On the left of a robotic stand's turning base, two servo motors need a closed, wipe-clean cover; 120 are built a year. Take the base's upright axis and the floor as datum, x forward and y to the left. The shoulder motor's axis runs along y at x 350, z 675, from a drum of 464 mm diameter between y −55 and 35, and the motor ends at y 355. The other motor stands upright at x 0, y 150, 190 mm square with its corners cut to 191 mm across, and with its top at z 740. Four M6 spacers end at y 439: at x 245, z 635 and 715, and at x 310 and 390, z 780. The upper arm swings past at y −130. Other covers rise round it, from a ledge at z 444 in front to z 974 at the back, and are taken off first. The cover must then come off to the left, and it is flame-rated.

One shell over both motors leaves no seam between them to clean. It is formed from flame-rated ABS sheet with a 3 mm wall, which suits a piece this size at 120 a year.

The shell opens toward the arm and is drawn to the left, so the direction of forming is also the direction of removal. Its rim lies at y −85, past the drum and 45 mm short of the swinging arm. The side walls lean inward by about 3 degrees to leave the mould, and then round over in large blends to a flat end at y 442. The blends also keep the sheet from thinning at sharp corners.

All four screws go through that flat end, where their holes are drilled square to the surface. The bottom is cut off level at z 494. As drawn, the cover is not closed: in front its edge stays 50 mm above the neighbours' ledge, at the left and back their edge stands up to about 75 mm off the shell, and beside the drum its mouth is open over about 260 mm. Before it is made, flaps, a panel and a curtain must be added, all flame-rated. A rubber flap 120 mm wide, with 20 mm of it glued, must hang from the cover's edge onto the ledge in front, and another like it must lean from the neighbours' edge onto the shell at the left and back. A separate 3 mm panel, fixed to the base and cut out to 470 mm round the drum, must fill the mouth from z 520 up. Below it, where the hose and cables pass, a slit rubber curtain must hang down to the base.

The part in build123d (millimetres):

```python
"""Hump."""

import math
from types import SimpleNamespace as Sizes
from build123d import *

A2_X, A2_Z = 350, 675  # shoulder, from the base's upright axis and the floor
WALL = 3
FAR = 3000
FULL = math.inf
RIM_GAP = 0.12  # a trimmed rim stands clear of what it meets


def blended(corners, blends, closed):
    """Start and middle of each straight and each blend along a chain of corners."""
    def reach(i, j):
        way, a, b = corners[j] - corners[i], blends[i], blends[j]
        if a == FULL:
            return corners[i] + way * (1 - min(b / way.length, 0.5))
        return corners[i] + way * min(a / way.length, 0.5 if b == FULL else 0.48)

    count, out = len(corners), []
    if not closed and blends[1] != FULL:
        out += [corners[0], (corners[0] + reach(1, 0)) / 2]
    for i in range(count) if closed else range(1, count - 1):
        j = (i + 1) % count
        a, b = reach(i, i - 1), reach(i, j)
        out += [a, (a + corners[i] * 2 + b) / 4]
        if not closed and j == count - 1:
            out.append(b)
        elif FULL not in (blends[i], blends[j]):
            out += [b, (b + reach(j, i)) / 2]
    return out


def poles(line):
    """Bezier poles of the parabolas through a line of starts and middles."""
    return [p * 2 - (line[k - 1] + line[(k + 1) % len(line)]) / 2 if k % 2 else p for k, p in enumerate(line)]


def tangents(line, closed):
    hull, last = poles(line), len(line) - 1
    pairs = [(k - 1, (k + 1) % len(line)) if closed else (max(k - 1, 0), min(k + 1, last)) for k in range(len(line))]
    return [((hull[b] - hull[k]).normalized() if b != k else Vector()) + ((hull[k] - hull[a]).normalized() if a != k else Vector())
            if k % 2 == 0 else hull[b] - hull[a] for k, (a, b) in enumerate(pairs)]


def skin(cage, wall=0.0, past=0.0):
    """Faces and rim of a cage's surface, or of the surface one wall inside it, run on past the rim."""
    rings, rise = cage
    rows = [blended([Vector(p[:3]) for p in ring], [p[3] for p in ring], True) for ring in rings]
    columns = [blended(list(column), [0, *rise, 0], False) for column in zip(*rows)]
    rows = [list(row) for row in zip(*columns)]
    start = rows[0][0]
    turn = sum((a.cross(b) for a, b in zip(rows[0], rows[0][1:] + [start])), Vector()).normalized()
    side = math.copysign(1, turn.dot(rows[-1][0] - start))
    up, ups = turn * side, [tangents(column, False) for column in columns]
    rows = [[p - way.cross(ups[j][i]).normalized() * (wall * side) for j, (p, way) in enumerate(zip(row, tangents(row, True)))]
            for i, row in enumerate(rows)]
    slides = [ups[j][0] * ((up.dot(start - p) - past) / up.dot(ups[j][0])) for j, p in enumerate(rows[0])]
    rows[0] = [p + s for p, s in zip(rows[0], slides)]
    rows[1] = [p + s / 4 for p, s in zip(rows[1], slides)]
    net = [[*row, row[0]] for row in zip(*(poles(column) for column in zip(*map(poles, rows))))]
    steps = range(0, len(net[0]) - 1, 2)
    faces = [Face.make_bezier_surface([row[j:j + 3] for row in net[i:i + 3]]) for i in range(0, len(net) - 1, 2) for j in steps]
    rim, crown = (Wire([Edge.make_bezier(*row[j:j + 3]) for j in steps]) for row in (net[0], net[-1]))
    return faces + [Face(crown)], rim


def shell(cage, wall, proud=0):
    """The cage's surface with one even wall, open at the rim; proud lifts the wall off the surface."""
    (outside, rim), (inside, mouth) = skin(cage, -proud, -RIM_GAP), skin(cage, wall - proud, -RIM_GAP)
    return Solid(Shell(outside + inside + [Face(rim, [mouth])]))


def ring_y(outline, y):
    return [(x, y, z, blend) for x, z, blend in outline]


PITCH = {3: 0.5, 4: 0.7, 5: 0.8, 6: 1, 8: 1.25, 10: 1.5, 12: 1.75, 16: 2, 20: 2.5, 24: 3}
CLEAR = {3: 3.4, 4: 4.5, 5: 5.5, 6: 6.6, 8: 9, 10: 11, 12: 13.5, 16: 17.5, 20: 22, 24: 25}  # ISO 273
SCREW_HEAD = {3: (5.5, 2.5), 4: (7, 3), 5: (8.5, 4), 6: (10, 5), 8: (13, 6), 10: (16, 8), 12: (18, 10), 16: (24, 14), 20: (30, 17)}  # ISO 4762: head, socket
STUD = 8
ABOVE = (Align.CENTER, Align.CENTER, Align.MIN)
CUT = Mode.SUBTRACT


def facing(way, x=0, y=0, z=0):
    """A plane through (x, y, z) that looks along way. Its own axes are (x, y) for +z, (x, z) for -y and (y, z) for +x; the second turns round for -z, +y and -x."""
    normal = [(1 if way[0] == "+" else -1) * (way[1] == axis) for axis in "xyz"]
    return Plane((x, y, z), x_dir=(0, 1, 0) if way[1] == "x" else (1, 0, 0), z_dir=normal)


def grid(us, vs):
    return [(u, v) for u in us for v in vs]


def both(size):
    return -size, size


def disc(d, z0, z1, mode=Mode.ADD, at=((0, 0),), plane=Plane.XY):
    with Locations(*[plane.location * Pos(*spot, min(z0, z1)) for spot in at]):
        Cylinder(d / 2, abs(z1 - z0), align=ABOVE, mode=mode)


def block(xs, ys, zs, mode=Mode.ADD, plane=Plane.XY):
    with Locations(plane.location * Pos(sum(xs) / 2, sum(ys) / 2, sum(zs) / 2)):
        Box(*(abs(b - a) for a, b in (xs, ys, zs)), mode=mode)


def bolts(plane, spots, m, grip, length, rise=0, sunk=0):
    """Screws through a wall as thick as grip into the face that the plane lies on; with rise, into spacers of that height."""
    bite = STUD if rise else length - grip
    return Sizes(plane=plane, spots=spots, m=m, grip=grip, length=length, rise=rise, sunk=sunk, depth=bite + 2 * PITCH[m])


def carried(place, feature):
    """The same bolts or seat, as they lie in the frame that place stands in."""
    return Sizes(**{**vars(feature), "plane": Plane(place * feature.plane.location)})


def cleared(*sets):
    """The through holes and counterbores of bolted joints."""
    for b in sets:
        head = b.rise + b.grip
        disc(CLEAR[b.m], b.rise - 1, head + 1, CUT, b.spots, b.plane)
        if b.sunk:
            disc(SCREW_HEAD[b.m][0] + 2, head, head + b.sunk + 1, CUT, b.spots, b.plane)


HUMP_Y, HUMP_BOTTOM = (-85, 442), 494


def hump_cage():
    rim = [(-142, 370, 40), (500, 370, 40), (695, 815, FULL), (530, 985, FULL), (-142, 955, 60)]
    waist = [(-125, 382, 40), (460, 382, 40), (680, 785, FULL), (500, 968, FULL), (-125, 940, 60)]
    end = [(50, 400, 40), (290, 400, 40), (575, 745, FULL), (440, 890, FULL), (30, 870, 60)]
    flat = [(120, 480, 20), (260, 480, 20), (460, 730, FULL), (380, 810, FULL), (100, 800, 30)]
    return [ring_y(rim, HUMP_Y[0]), ring_y(waist, 240), ring_y(end, HUMP_Y[1]), ring_y(flat, HUMP_Y[1])], [FULL, FULL]


def trimmed(x=both(FAR), y=both(FAR), z=both(FAR)):
    block(x, y, z, Mode.INTERSECT)


BRACKET_X = 170
BRACKETS = [Pos(A2_X, 0, A2_Z) * Rot(0, turn, 0) * Pos(-A2_X, 0, -A2_Z) for turn in (0, 90)]
HUMP_SCREWS = bolts(facing("+y", y=HUMP_Y[1] - WALL - 40, z=A2_Z), grid([BRACKET_X + 75], both(40)), 6, WALL, 10, rise=40)

with BuildPart() as p:
    add(shell(hump_cage(), WALL))
    trimmed(z=(HUMP_BOTTOM, FAR))
    cleared(*(carried(at, HUMP_SCREWS) for at in BRACKETS))

result = p.part
```
